- Two of these at each end of a linear actuator stop the carriage just beyond its stroke, during homing and jogging.
- Each is fixed in a reamed hole, 6 mm in diameter and 7 mm deep, in the face of an end piece. Measure from that face.
- The carriage must first touch a rubber ring at 18 mm, and then solid metal at 16.8 mm. The ring is 3 mm thick, 9 mm outside and 5.1 mm inside, and is glued to this part.
- Round the hole's axis there is free room 11 mm in diameter; belt, beam wall and guide lie outside it.
- Load: the motor can push with 222 N, shared by two, so 111 N each. Full-speed crashes are excluded.
- Dry, indoors. 6,000 a year.

With 111 N along its axis this part hardly works: on a 5 mm nose that is 111/19.6 = 5.7 MPa. What matters is length, because it sets where the carriage stops. At 6,000 a year, a plain turned part in 6061 bar gives that length cheaply.

From the end piece's face, a 9 mm shank runs 15 mm to a shoulder, which carries the 3 mm rubber ring and puts its face at 18 mm. A 5 mm nose goes on through the ring to 16.8 mm, so the rubber gives 1.2 mm before metal meets metal. The nose also centres the ring while its glue sets.

The spigot is 5.95 mm in diameter and 6 mm long, which leaves a film of glue in the 6 mm hole and 1 mm below for the surplus. The shank's shoulder seats on the face, so the glue does not affect the length.

The model, in CadQuery:

```python
"""Stopper."""

import cadquery as cq

STROKE, OVERTRAVEL = 400, 3
TRAVEL = STROKE + 2 * OVERTRAVEL
BODY_L = STROKE + 130
TABLE_X = (BODY_L + TRAVEL) / 2
SADDLE_L = 88
STOP_D = 9
SPIGOT_D = 6
SPIGOT_L = 6
DAMPER_T, DAMPER_GIVE, NOSE_D = 3, 1.2, 5  # after DAMPER_GIVE the carriage meets the metal nose, 0.5 before the rest of it could touch an end piece
STOP_L = BODY_L - TABLE_X - SADDLE_L / 2 - DAMPER_T
STUB_EDGE = 0.3
LEAD_IN = 0.4  # chamfer of the spigot's end
GLUE_GAP = 0.1


def turned(profile):
    """Revolves (radius, z) corners about the z axis."""
    return cq.Workplane("XZ").polyline(profile).close().revolve(360, (0, 0), (0, 1))


spigot, nose = (SPIGOT_D - GLUE_GAP / 2) / 2, STOP_L + DAMPER_T - DAMPER_GIVE
stopper = turned([(0, -SPIGOT_L), (spigot - LEAD_IN, -SPIGOT_L), (spigot, LEAD_IN - SPIGOT_L), (spigot, 0), (STOP_D / 2, 0), (STOP_D / 2, STOP_L),
                  (NOSE_D / 2, STOP_L), (NOSE_D / 2, nose - STUB_EDGE), (NOSE_D / 2 - STUB_EDGE, nose), (0, nose)])

result = stopper
```
